Inside an exoskeleton's ankle, a toothed wheel joins the foot to a spring axle in one direction only. Angles run anticlockwise about the ankle axis, seen from outside, from a datum on the foot that points forward and 12 degrees down from the level of the sole.

The axle ends in a hexagon 9.94 mm across flats and 4.6 mm long, with a corner 16 degrees from the datum at 0 degrees of turn. Beyond it, a 9.96 mm round spigot, 1.2 mm long, must be centred in the same opening. Two pawls, 6.9 mm thick, have flat radial faces at 242.6 and 296.6 degrees, with their tips at 13 mm radius. They block teeth that move clockwise.

One pawl or the other must catch at 0, 9 and 18 degrees of clockwise turn, each with 0.4 of play. Before that, a pointed foot must find nothing to catch. Torque is up to 30 N m, and 17 N m in every level step. The pawls' hubs leave 14.8 mm of radius free. Make 200 a year.

Two pawls 54 degrees apart let three coarse teeth do the work of a fine ratchet. Teeth at 243 and 261 degrees meet the first pawl at 0 and 18 degrees of turn, and one at 306 meets the second at 9. Before them the rim is a bare hub of 10.5 mm radius, 2.5 mm clear of the pawl tips, so a pointed foot can't wind the spring.

The teeth reach 14 mm, inside the 14.8 that is free, and overlap the pawls by 1 mm. The face force is 30 / 0.0135 = 2,220 N. On 1 × 6 mm that is 370 MPa at the peak and 210 in every level step, so the wheel is milled from stainless 420 and hardened. The faces are radial, with a 0.8 mm radius at the root.

A 10 mm hexagon is broached right through the 6 mm thickness. It drives on the axle and centres the round spigot across its flats.

CAD program (build123d, mm):

```python
"""Ratchet."""

import math
from build123d import *

ANKLE_DROP = 4
ANKLE_HEX = 10
CLUTCH_LEAN = -12
RATCHET_R, RATCHET_HUB, RATCHET_ROOT, TOOTH_LAND, GULLET_R, RATCHET_T = 14, 10.5, 11.2, 5, 0.8, 6
TEETH = (243, 261, 306)  # a bare hub lies before them, so that a pointed foot can't overwind the spring


def polar(r, angle, x=0, y=0):
    return x + r * math.cos(math.radians(angle)), y + r * math.sin(math.radians(angle))


def turned(point, angle, about=(0, 0)):
    dx, dy = point[0] - about[0], point[1] - about[1]
    return polar(math.hypot(dx, dy), math.degrees(math.atan2(dy, dx)) + angle, *about)


def tangent(a, b):
    """The straight from one corner or drum to the next: start, end and heading."""
    ra, rb = (n[2] * n[3] if len(n) > 3 else 0 for n in (a, b))
    heading = math.degrees(math.atan2(b[1] - a[1], b[0] - a[0]) - math.asin((rb - ra) / math.dist(a[:2], b[:2])))
    return polar(ra, heading - 90, *a[:2]), polar(rb, heading - 90, *b[:2]), heading


def course(nodes, closed=True):
    """The straights and arcs of an outline, each as (start, end, centre or None, degrees turned)."""
    runs = [list(tangent(a, b)) for a, b in zip(nodes, nodes[1:] + nodes[:closed])]
    arcs = []
    for before, node, after in zip(runs, nodes[1:] + nodes[:1], runs[1:] + runs[:closed]):
        turn = (after[2] - before[2] + 180) % 360 - 180
        if len(node) > 3:
            arcs.append((node[:2], turn * node[3] % 360 * node[3]))
        else:
            reach = node[2] * math.tan(math.radians(abs(turn) / 2))
            before[1], after[0] = polar(-reach, before[2], *node[:2]), polar(reach, after[2], *node[:2])
            arcs.append((polar(math.copysign(node[2], turn), before[2] + 90, *before[1]), turn))
    steps = []
    for k, run in enumerate(runs):
        steps.append((run[0], run[1], None, 0))
        if k < len(arcs) and math.dist(run[1], arcs[k][0]) > 0:
            steps.append((run[1], runs[(k + 1) % len(runs)][0], *arcs[k]))
    return steps


def beside(steps, left):
    """The same course, that far to its left."""
    def moved(point, start, end, centre, turn):
        if not centre:
            return polar(left, math.degrees(math.atan2(end[1] - start[1], end[0] - start[0])) + 90, *point)
        share = 1 - left * math.copysign(1, turn) / math.dist(point, centre)
        return tuple(c + (p - c) * share for p, c in zip(point, centre))
    return [(moved(s[0], *s), moved(s[1], *s), *s[2:]) for s in steps]


def drawn(steps):
    return [Edge.make_three_point_arc(a, turned(a, turn / 2, centre), b) if centre else Edge.make_line(a, b) for a, b, centre, turn in steps]


def outline(nodes, inset=0):
    return Face(Wire(drawn(beside(course(nodes), inset))))


def hexagon(flats):
    return [(*polar(flats / math.sqrt(3), a), 0) for a in range(0, 360, 60)]


def pad(shape, z0, z1, mode=Mode.ADD, at=Location()):
    face = shape if isinstance(shape, (Face, Sketch)) else Face(Wire(drawn(shape))) if isinstance(shape[0][0], tuple) else outline(shape)
    extrude(at * Pos(0, 0, z0) * face, amount=z1 - z0, dir=Plane(at).z_dir, mode=mode)


def pocket(shape, z0, z1, at=Location()):
    pad(shape, z0, z1, Mode.SUBTRACT, at)


def tooth(angle):
    return [(*polar(RATCHET_ROOT, angle), GULLET_R), (*polar(RATCHET_R, angle), 0), (*polar(RATCHET_R, angle + TOOTH_LAND), 0)]


RATCHET_EDGE = [(0, 0, RATCHET_HUB, 1), *[node for angle in TEETH for node in tooth(angle)]]
RATCHET_CLOCK = ANKLE_DROP - CLUTCH_LEAN

with BuildPart() as wheel:
    pad(RATCHET_EDGE, 0, RATCHET_T)
    pocket(hexagon(ANKLE_HEX), 0, RATCHET_T, Rot(0, 0, RATCHET_CLOCK))

result = wheel.part
```
